The ram of our press brake slides on two upright 50 mm square rails. At each, a guide block on the ram holds front and side liners; this plate closes the guide behind and carries the rear liner. From the rail's axis at mid-height, x runs toward the upright, whose face is at 25, and z up. The left-hand guide is the same turned over, so there z runs down. The liner, 42 wide and 200 high, has M6 threads at z ±38 and a grease inlet at z 20. With its shim, which is 0.91 thick and has a 13.5 hole round that inlet, it backs onto a plane 38 behind the axis. There the block's face, x -145 to -37, can be tapped. Its three M20 bolts come through at x -120, z 0 and ±65. Off-centre bends push the liner back with 84 kN, centred 67 mm above or below mid-height. The right-hand plate also carries two switch dogs, 20 wide, at x -35 and -91, each on two M6 screws 25 apart. From 22 off the plate, each dog has a track that reaches 20 further from the upright, over the bolt heads. Mill scale, grease. 600 a year.

The plate holds 84 kN that acts beside its bolts, not between them. I put three M16 bolts at x -65, in the block and between the dogs. The moment there is 84,000 x 65 = 5.5 kN m. Between the bolt holes 147 mm of the height is left, so 30 mm of thickness gives 5,460,000 / (147 x 30² / 6) = 248 N/mm2 on average. But the push lies toward one end, and the half of the height there takes most of it: 74 mm between the holes, and up to 5,460,000 / (74 x 30² / 6) = 492 N/mm2. Plain C45 yields at about 305 and would be overloaded by some 60%. So the plate is of 42CrMo4, quenched and tempered to a yield point of at least 650 N/mm2, 1.3 times that stress. At 20 mm thickness the stress would be up to 1,107, more than this steel bears too. The steel is bought in that state and milled, drilled and tapped as it is, so that no heat treatment warps the plate afterwards. The peak at the holes is higher still and is to be tested.

The M16 bolts must be class 12.9. The plate pries on its edge at x -145, so together they hold up to 84 x 145 / 80 = 152 kN, and the one at the push's end up to 123 kN of that. An M16 of class 8.8 bears 91 kN, one of class 12.9 bears 152.

It is a plain milled block, 166 x 200 x 30, painted. Its edge at x 21 covers the liner's full width and stays 4 mm off the upright. Grease enters from behind through a drilled way at z 20. A 13.5 mm recess, 1 deep, takes an O-ring that seals the way across to the liner. Both plates get the dogs' four M6 threads.

The part in CadQuery (millimetres):

```python
"""Keep plate, of 42CrMo4 quenched and tempered to yield at 650 N/mm2 or more. x and z run from the rail's axis at mid-height; y 0 is the face on the block, 38 behind that axis, and the plate's back is at y -30."""

import cadquery as cq

PITCH = {3: 0.5, 4: 0.7, 5: 0.8, 6: 1, 8: 1.25, 10: 1.5, 12: 1.75, 16: 2, 20: 2.5, 24: 3}
GREASE_D = 8
GREASE_CORE = 7
GUIDE_H = 200
KEEP_T = 30
GUIDE_BACK = -145
GUIDE_REACH = 21
GUIDE_BOLTS = [(-120, z) for z in (-65, 0, 65)]
KEEP_BOLTS = [(-65, z) for z in (-70, 0, 70)]
LINER_SCREWS = (-38, 38)
LINER_RING_D = 13.5
LINER_FEED = 20
CAM_X = (-35, -91)
CAM_SCREWS = 25


def span(size):
    return -size / 2, size / 2


def make_keep_plate():
    plate = (
        cq.Workplane("XZ", origin=(0, -KEEP_T, 0))
        .moveTo((GUIDE_BACK + GUIDE_REACH) / 2, 0)
        .rect(GUIDE_REACH - GUIDE_BACK, GUIDE_H)
        .extrude(-KEEP_T)
        .pushPoints(GUIDE_BOLTS)
        .hole(22)
        .pushPoints(KEEP_BOLTS)
        .hole(17.5)
        .pushPoints([(0, z) for z in LINER_SCREWS])
        .hole(6.6)
        # Blind tapped holes; the core hole goes three pitches further.
        .pushPoints([(x, z) for x in CAM_X for z in span(CAM_SCREWS)])
        .cboreHole(6 - PITCH[6], 6, 13, 13 + 3 * PITCH[6])
        # Tapped for a nipple; the core hole leads the grease on.
        .pushPoints([(0, LINER_FEED)])
        .cboreHole(GREASE_CORE, GREASE_D, 8)
    )
    # an O-ring leads the grease across to the liner
    ring = cq.Workplane("XZ").moveTo(0, LINER_FEED).circle(LINER_RING_D / 2).extrude(1)
    return plate.cut(ring)


result = make_keep_plate()
```
